Each side of a steel cover needs an anchor for its stay, so 4,000 of these a year.

The anchor is welded to the cover's flat underside and holds a 5 mm clevis pin, whose axis is 13.5 below that surface and runs across the box. The stay is a strap 2.5 thick with a round end of 10 mm radius, and it swings on the pin between the anchor and the box's side wall. Nothing may stand in the strap's way on that side; toward the middle of the box there's space. The pin has 5.5 mm between head and clip groove for strap and anchor together.

When someone pushes on the open cover, the stay pulls with 170 N, or 345 if one side takes it all. The cover is powder coated after welding.

An angle is enough: one leg flat on the cover for the weld, the other hanging down with the pin's hole. The foot points toward the middle of the box, away from the strap, which therefore swings past a flat face. The strap's 10 mm end passes 3.5 under the cover.

Thickness comes from the pin. Of its 5.5 mm grip the strap uses 2.5, so 2.5 mm sheet leaves 0.5 for free running, of which powder coat on the leg's two faces takes up to 0.2. The strap pulls 2.8 mm off the hanging leg's middle. With all 345 N on one side that is 345 x 2.8 / (40 x 2.5² / 6) = 23 MPa, so plain DC01 does, laser cut and bent once.

Both legs are 40 wide, which spreads the weld on a thin cover, and the foot reaches 24 from the pivot face. The hole is 5.2 for an easy turn on the pin, with 5 mm of metal below it. It's plugged while the cover is coated, since powder 0.06 to 0.1 thick all round would take most or all of that 0.2 play. The lower corners are rounded to 3 because hands work near them.

The part in build123d (millimetres):

```python
"""Stay lug. The origin is in the pin's hole, on the face toward the strap.
Y points up to the shut cover, whose underside is at y = 13.5, and Z to the middle of the box."""

from build123d import *

SHEET = 1.5
STRAP = 2.5
BOX_H = 138
WALL_H = BOX_H - SHEET
STAY_PIN = Vector(100, 123)
STAY_PIN_D = 5
ANGLE_W = 40
STAY_LUG_FOOT = 24
PLAY = 0.2


def bent(points, t, r=None):
    """Section of sheet t thick along its middle line; the inside radius is r, or one thickness."""
    with BuildSketch(mode=Mode.PRIVATE) as section:
        with BuildLine():
            FilletPolyline(points, radius=(r or t) + t / 2)
        trace(line_width=t)
    return section.sketch


hole = STAY_PIN_D + PLAY
height = STAY_PIN.Y
foot = STAY_LUG_FOOT

top = WALL_H - height - STRAP / 2
with BuildPart() as angle:
    with BuildSketch(Plane.YZ):
        add(bent([(-hole / 2 - 2 * STRAP, STRAP / 2), (top, STRAP / 2), (top, foot)], STRAP))
    extrude(amount=ANGLE_W / 2, both=True)
    fillet(angle.edges().filter_by(Axis.Z).group_by(Axis.Y)[0], 3)
    Hole(hole / 2)

result = angle.part
```
